- Wanted: a coolant line that rinses grit from a feed wheel's tyre.
- Datum: the inner end of a shut-off cock's socket, which opens downward; x along the machine, y to the rear, z up; mm.
- Cock: compression socket for 12 mm outside diameter, 12 deep, which ends at z −12.
- Jet: bought fan nozzle, G1/8 male, 12 beyond its seat. Its tip belongs at x −1, y −78, z −184.
- Tyre: axis along y at x 70, z −267.5, radius 85 to 88.4, mid-plane y −78; it can rise by 20.
- Walls: one at x −40, another at y 18.
- Flow 12 L/min at 3 bar.
- Must stay aimed without a bracket.
- 40 a year.

One stiff tube can carry the jet without a bracket. Stainless tube 12 x 1.5 mm fits the cock's socket; in its 9 mm bore 12 L/min flow at about 3 m/s.

The line drops from the cock, steps 31 mm sideways, comes forward 78 mm to the tyre's mid-plane and turns back toward the wheel. It clears the side wall by 3 mm. Four bends share one radius of 24 mm, so a single bending former does them all. The tube is annealed first.

The last leg slopes 38° from vertical and points almost at the tyre's axis. The jet's tip stands about 25 mm from the tyre's hollow face, and still clears it by 9 mm when the wheel is raised.

The mouth is tapped G1/8 directly. That leaves a wall of only 1.1 mm there, but saves a welded socket. The thread is shallow too: the 9 mm bore is over the 8.85 mm that G1/8 allows, so the thread is about 0.36 mm deep instead of 0.58. It still holds the jet, which 3 bar push out with only some 22 N, but it needs thread sealant.

The part in CadQuery (millimetres):

```python
"""Feed nozzle."""

import cadquery as cq

PIPE_Y = 78
TUBE_D = 12
TUBE_WALL = 1.5
TUBE_BEND = 24
TUBE_Z = 1200
G18 = 9.73
JET_L = 12
JET_SOCKET = 8.5
REAR = (0, 1, 0)
TUBE = [(0, 0, 1165), (-31, 0, 1134), (-31, 0, 1085), (-31, -PIPE_Y, 1055), (-1, -PIPE_Y, 1016)]

*corners, tip = [cq.Vector(0, 0, 0)] + [cq.Vector(x, y, z - TUBE_Z) for x, y, z in TUBE]
direction = (tip - corners[-1]).normalized()
end = tip - direction * JET_L

path = cq.Wire.makePolygon(corners + [end]).fillet(TUBE_BEND)
tube = (
    cq.Workplane("XY")
    .circle(TUBE_D / 2)
    .circle(TUBE_D / 2 - TUBE_WALL)
    .sweep(path)
)

tube_mouth = cq.Plane(origin=end, xDir=REAR, normal=direction)
socket = cq.Workplane(tube_mouth).circle(G18 / 2).extrude(-JET_SOCKET)

result = tube.cut(socket)
```
